Two microplates, each 127.76 x 85.48 mm and up to 250 g, lie side by side on this carrier while it moves in a 3 mm circle at up to 1,200 rpm, which is 24 N for each kilogram. Users press each plate down with up to 25 N.

It rests on four posts with M5 studs at (±69, ±70) mm from its centre and is held by nuts. Springs that locate the plates are welded to it and stand upright 88 mm from the centre at front and back. Dividers with tenons up to 9 x 2.5 mm are welded in along the centre line between the plates. A fan below, 9.5 mm under its underside, draws warm air down through it. It is taken out and autoclaved at 121 °C, and must show which side faces front. The yearly number is 600.

Every gram here is shaken, yet the carrier must not sag under a hand. I use 1.5 mm stainless 304, which bears the autoclave, and bend two edges down by 9 mm as stiffening flanges. They run along the left and right sides only, because the springs' feet need the front and back edges flat. The flanges are 124 mm long, and beyond them the sheet is cut back to where the bend starts, so no corner tears.

The plan is 156 x 156 mm, so the edge ends 10 mm inside the upright springs. For the air there are 109 holes of 9.5 mm at 12 mm pitch. With no plate on them they open 77 cm², about a third of the sheet, and they leave webs of 2.5 mm. One row lies on the centre line, so the dividers' tenons use the same holes and need no slots.

All holes are laser-cut in one run with the outline. Two arrows, engraved as outlines 0.3 mm deep, point to the front.

The part in build123d (millimetres):

```python
"""Tray."""

from build123d import *

CUT = Mode.SUBTRACT
CLEAR = {2: 2.4, 3: 3.4, 4: 4.5, 5: 5.5, 6: 6.6, 10: 10.5}  # clearance holes by thread


def corners(x, y):
    return [(x, y), (-x, y), (-x, -y), (x, -y)]


STUDS = corners(69, 70)
TRAY_T = 1.5
TRAY_HALF = 78
TRAY_FLANGE = 9
TRAY_FLANGE_L = 124
HOLE_D, HOLE_PITCH = 9.5, 12
TRAY_HOLES = [(i * HOLE_PITCH, j * HOLE_PITCH) for i in range(-5, 6) for j in range(-5, 6) if abs(i) + abs(j) <= 8]
ARROW, ARROW_Y, ENGRAVED = [(59, -1.6), (70, -1.6), (70, -3.2), (74, 0), (70, 3.2), (70, 1.6), (59, 1.6)], 44, 0.3


def bent(points, radii, t):
    """The section of a bent sheet: the points run along one face, and the metal lies to their left."""
    with BuildSketch() as section:
        with BuildLine():
            FilletPolyline(*points, radius=radii)
            offset(amount=t, side=Side.LEFT)
        make_face()
    return section.sketch


with BuildPart() as tray:
    with BuildSketch(Plane.YZ):
        add(bent([(TRAY_HALF, -TRAY_FLANGE), (TRAY_HALF, 0), (-TRAY_HALF, 0), (-TRAY_HALF, -TRAY_FLANGE)], 2 * TRAY_T, TRAY_T))
    extrude(amount=TRAY_HALF, both=True)
    with BuildSketch():
        RectangleRounded(2 * TRAY_HALF, 2 * (TRAY_HALF - 2 * TRAY_T), 6)
        Rectangle(TRAY_FLANGE_L, 3 * TRAY_HALF)
    extrude(amount=2 * TRAY_FLANGE, both=True, mode=Mode.INTERSECT)
    with BuildSketch():
        with Locations(*TRAY_HOLES):
            Circle(HOLE_D / 2)
        with Locations(*STUDS):
            Circle(CLEAR[5] / 2)
    extrude(amount=TRAY_FLANGE, both=True, mode=CUT)
    for y in (-ARROW_Y, ARROW_Y):
        with BuildSketch(Plane((0, y, 0))):
            Polygon(*ARROW, align=None)
            offset(amount=-ENGRAVED, kind=Kind.INTERSECTION, mode=CUT)
        extrude(amount=-ENGRAVED, mode=CUT)

result = tray.part
```
